- Fixed housing of a revolving lathe centre. Millimetres from the gauge line, plus toward the work.
- Wedges in a Morse 5 quill (DIN 228, 44.399 at 0); quill face near 0.
- Needle bearing, 33 across, pressed in at −60 to −40.
- Thrust bearing: fixed washer, 52 across, rear face at +19.5, finds its own centre; turning washer, 52 across, up to +35.5.
- Front bearing: outer ring, 55 across, +38 to +57; must take no thrust.
- Spindle: 25 across back to −63, 29.5 from −39.
- Cover: 54.97 register, +57 to +60, then M56 x 0.75 to +66.5; flange at +68.1, may sink 0.58.
- Rear plug or drawbar: M18 x 2.5, at least 26 deep from −121.5. Grease enters here.
- Loads: 8.4 kN down at +47.5, 3.5 kN up at −50, 9.8 kN rearward at +19.5.
- Front end at most 65 across. A dial gauge reads alignment outside.
- 1,500 a year.

Everything inside must run true to the taper, so I turn the body from quenched and tempered 42CrMo4 bar in two set-ups, then grind the taper, seats and thrust step. Undercuts 0.3 deep let the wheel run out.

The head starts at +6, clear of the quill, so only the taper bears. The neck before it is 43.6 outside and 34 inside. It sees 8.4 kN x 43.5 mm / 5,130 mm³, about 71 MPa, plus 17 from thrust.

The 55 seat ends at +37.5, which leaves 0.5 behind the outer ring and keeps thrust off it. The thrust washer's seat is 52.4, so the washer can centre itself on the balls.

At the mouth, 59 across, the M56 thread leaves 1.5 of wall. I therefore induction harden only the taper. The head swells to a ground band of 69, 18 long, for the dial gauge. A 15.5 hole carries on from the drawbar thread to the bearings for grease.

The part in build123d (millimetres):

```python
"""Body."""

from build123d import *

gauge_d, taper, shank_length = 44.399, 1 / 19.002, 129.5
cap_head = 8
rear_z, rear_face_d, rear_bevel = cap_head - shank_length, 36.5, 1.5
taper_end_z, neck_d, neck_r = 3, 43.6, 1.2
drawbar_d, drawbar_pitch, drawbar_depth, drawbar_mouth = 18, 2.5, 36, 19  # M18 drawbar thread
drawbar_core = drawbar_d - drawbar_pitch
head_z, head_r, head_back_d = 6, 5, 68
band_z, band_d, band_bevel = 12, 69, 0.5  # ground true to the taper, for a dial gauge
cone_z, front_z, front_d = 30, 67.5, 59
edge = 0.3  # broken edges
front_od = 55
front_width = 19
thrust_od = 52
thrust_width = 16
needle_od = 33
needle_width = 20
spacer_width = 2.5
needle_z, thrust_z = -60, 19.5
spacer_z = thrust_z + thrust_width
bearing_z = spacer_z + spacer_width
shoulder_z = bearing_z + front_width
well_d, well_z, passage_d, chamber_d = 28, needle_z - 5, 34, 53.5
needle_seat_d = needle_od - 0.024  # low limit of N5
washer_seat_d, washer_seat_depth = thrust_od + 0.4, 4  # the washer centres itself on the balls
front_seat_z = bearing_z - 0.5  # a gap behind the outer ring leaves the thrust to the thrust bearing
undercut, undercut_width, ramp, root_r = 0.3, 2.5, 1, 0.5  # run-outs for the grinding wheel
lead, lead_length = 0.5, 2  # lead-ins for the bearings
cover_thread = 56
relief_width = 1.6
relief_d, relief_z = cover_thread + 0.3, shoulder_z + 2.5  # the bearing seat runs on, to centre the cover
point_angle = 60


def taper_point(z):
    return gauge_d + z * taper, z


def run_out(d, z, way):
    """Undercut in a ground round, ending at the shoulder z. way: 1 in a bore, -1 on a shaft."""
    floor, start = d + 2 * way * undercut, z + way * undercut_width
    return [(d, start), (floor, start - way * ramp), (floor, z, root_r)]


morse_taper = [taper_point(rear_z + rear_bevel), taper_point(taper_end_z)]
shank_outline = [(rear_face_d, rear_z), *morse_taper, (neck_d, taper_end_z + ramp), (neck_d, head_z, neck_r),
                 (head_back_d, head_z, head_r), (head_back_d, band_z - band_bevel), (band_d, band_z)]
head_outline = [(front_d - 2 * edge, front_z), (front_d, front_z - edge), (band_d, cone_z), (band_d, band_z)]
head_bore = [(front_od + 2 * edge, relief_z), (front_od, relief_z - ramp), *run_out(front_od, front_seat_z, 1),
             (chamber_d, front_seat_z), (chamber_d, thrust_z + washer_seat_depth + lead_length),
             (washer_seat_d, thrust_z + washer_seat_depth), *run_out(washer_seat_d, thrust_z, 1)]
shank_bore = [(passage_d + 2 * lead, thrust_z), (passage_d, thrust_z - lead), (passage_d, needle_z + needle_width + lead_length),
              (needle_seat_d, needle_z + needle_width), *run_out(needle_seat_d, needle_z, 1), (well_d, needle_z)]


def section(*points):
    """Half a section through the axis."""
    with BuildSketch(Plane.XZ) as sketch:
        Polygon(*[(p[0] / 2, p[1]) for p in points], align=None)
        for d, z, r in (p for p in points if len(p) == 3):
            fillet(sketch.vertices().sort_by_distance((d / 2, z, 0))[0], r)
    return sketch.sketch


def ring(bore, d, z0, z1, r=None):
    corners = [(bore, z0), (d, z0), (d, z1), (bore, z1)]
    return section(*[(*p, r) if r else p for p in corners])


with BuildPart() as body:
    revolve(section((0, rear_z), *shank_outline[:-1], *head_outline[::-1], (0, front_z)), Axis.Z)
    revolve(section((0, relief_z), *head_bore, *shank_bore, (well_d, well_z), (0, well_z)), Axis.Z, mode=Mode.SUBTRACT)
    with Locations((0, 0, front_z)):  # cover thread and its relief
        Hole(cover_thread / 2, front_z - relief_z)
    revolve(ring(0, relief_d, relief_z, relief_z + relief_width), Axis.Z, mode=Mode.SUBTRACT)
    with Locations(Plane.XY.offset(rear_z).reverse()):  # drawbar thread, open to the bearings for greasing
        CounterSinkHole(drawbar_d / 2, drawbar_mouth / 2, drawbar_depth, counter_sink_angle=point_angle)
        Hole(drawbar_core / 2, well_z - rear_z)

result = body.part
```
